Close the shallow recess in each side of a sweeping robot's plastic rear cover. Two per machine, left and right mirrored, 400 a year.

In the side view (y to the rear, z up from the floor), the recess has a flat floor with corners at (375, 578), (1104, 574), (1036, 864), (996, 898) and (345, 958). The floor turns in by 3.4° toward the rear and 4.1° toward the top. The cover has 9 mm holes at (387, 622), (362, 935), (1050, 610) and (985, 862), with room for nuts behind. Its wall is 5 mm thick, and the studs in the two front holes also hold the vent's rain cup, 2.5 mm thick, behind it.

An air vent must stay open: a 22 mm slot along a line 15 mm behind the front edge, from z 659 to 896. People also lift the cover by it.

The cover is HDPE and sees ±40 K. Rental crews scrape and lean on the panel, so it should come off for replacement.

The floor is flat, so a flat plate serves, and one laser-cut outline fits both sides when it is turned over. I use 2 mm 5052 aluminium, powder coated: scratches won't rust, and it adds little to a cover that people lift.

Four M5 studs are pressed in flush from the outside and coated over, so no screw heads show and a scraped panel comes off with four nuts. Each nut needs a 15 x 2 mm washer: at 8 mm across flats it would slip through the cover's hole. The studs are 20 mm long, as panel, wall, cup, washer and self-locking nut take 2 + 5 + 2.5 + 2 + 6.2 = 17.7 mm.

Heat decides the clearances. Over the 761 mm between the farthest studs, HDPE grows 761 × 0.000127 × 40 = 3.9 mm more than aluminium. A 5 mm stud in a 9 mm hole can move 2 mm either way, so two give 4 mm. That leaves only 0.1 mm for errors in the holes' places, too little for a plastic moulding: in frost the panel could bind and bulge. So I have asked the cover's designer to open the holes to 10 mm, which gives 5 mm and leaves 1.1 mm for such errors. A 6 mm gap all round keeps the panel's edge off the recess.

A notch in the front edge, from z 640 to 915, reaches 29 mm behind the recess's edge and bares the whole vent, wherever the panel sits in its play. The vent ends at 26 mm, so with a notch of 26 mm the panel could slide 2.5 mm over it in 10 mm holes. The notch's slanted ends are 20 mm high: at 24 mm, the upper one would clear the vent's round end by only 2.0 mm, and at 20 mm it clears it by 4.6 mm. All corners are rounded to 4 mm for fingers. Hands also pull beside the sheet's edges at the vent, and square ones could cut them, so the outline's edges are rounded by 0.5 mm before coating, on both faces, as the sheet is turned over for the other side.

CAD program (FreeCAD, mm):

```python
"""Side panel, as on the left. The origin is the lower front corner of the recess's floor; x runs to the rear, y up the floor and z out of the robot."""

import FreeCAD as App
import Part
from FreeCAD import Vector

UP = Vector(0, 0, 1)
WAIST_Z = 478
CREASE_Z = 517
CHEEK_REAR = (419, 300, CREASE_Z)
EAVE = (386, 294, 1014)
RECESS_FLOOR = [(375, 578), (1104, 574), (1036, 864), (996, 898), (345, 958)]
RECESS_DEPTH = (5, 48)
PANEL_T = 2
PANEL_GAP = 6
PANEL_EDGE_R = 0.5  # hands pull beside the edges at the vent
NOTCH_Z = (640, 915)
NOTCH_DEPTH = 29  # the vent ends at 26, and the panel can slide by 2.5
VENT_Y = 15
VENT_STUD_Z = (622, 935)
REAR_STUDS = [(1050, 610), (985, 862)]


def holes(diameter, places):
    """Cylinders that cut round holes through the panel."""
    return [Part.makeCylinder(diameter / 2, PANEL_T + 2, place - UP) for place in places]


def facet(a, b, c):
    """The plane through three corners, facing out of the robot, as its origin and normal."""
    a, b, c = Vector(a), Vector(b), Vector(c)
    normal = (b - a).cross(c - a).normalize()
    inside = Vector(0, 500, 600 if a.z >= WAIST_Z else 300)
    return a, normal if normal.dot(a - inside) > 0 else normal * -1


def on_plane(plane, y, z):
    """The point of a side face at y, z."""
    o, n = plane
    return Vector(o.x - (n.y * (y - o.y) + n.z * (z - o.z)) / n.x, y, z)


def polygon(points):
    """A face with these corners."""
    return Part.Face(Part.makePolygon(points + points[:1]))


SIDE = facet(CHEEK_REAR, EAVE, (CHEEK_REAR[0], 1000, CREASE_Z))
PANEL_SEAT = facet(*[on_plane(SIDE, *RECESS_FLOOR[k]) - Vector(deep, 0, 0) for k, deep in ((0, RECESS_DEPTH[0]), (1, RECESS_DEPTH[1]), (4, RECESS_DEPTH[0]))])
z_dir = PANEL_SEAT[1]
x_dir = UP.cross(z_dir).normalize()
PANEL_PLANE = App.Placement(on_plane(PANEL_SEAT, *RECESS_FLOOR[0]), App.Rotation(x_dir, z_dir.cross(x_dir), z_dir, "ZXY"))


def on_seat(y, z):
    point = PANEL_PLANE.inverse().multVec(on_plane(PANEL_SEAT, y, z))
    return Vector(point.x, point.y, 0)


def seam_y(z):
    """The front edge of a side recess at this height."""
    (y0, z0), (y1, z1) = RECESS_FLOOR[0], RECESS_FLOOR[-1]
    return y0 + (y1 - y0) * (z - z0) / (z1 - z0)


PANEL_STUDS = [*[(seam_y(z) + VENT_Y, z) for z in VENT_STUD_Z], *REAR_STUDS]

outline = polygon([on_seat(*corner) for corner in RECESS_FLOOR]).makeOffset2D(-PANEL_GAP, 2)
low, high = NOTCH_Z
notch = polygon([on_seat(seam_y(z) + deep, z) for z, deep in ((low, 0), (low + 20, NOTCH_DEPTH), (high - 20, NOTCH_DEPTH), (high, 0))])
panel = outline.cut(notch).Faces[0].extrude(Vector(0, 0, PANEL_T))

# the upright edges at the corners, then the rims of both faces
panel = panel.makeFillet(4, [e for e in panel.Edges if e.BoundBox.ZLength > PANEL_T / 2])
panel = panel.makeFillet(PANEL_EDGE_R, [e for e in panel.Edges if e.BoundBox.ZLength < PANEL_T / 2])
panel = panel.cut(holes(5, [on_seat(*stud) for stud in PANEL_STUDS]))

result = panel
Part.show(result)
```
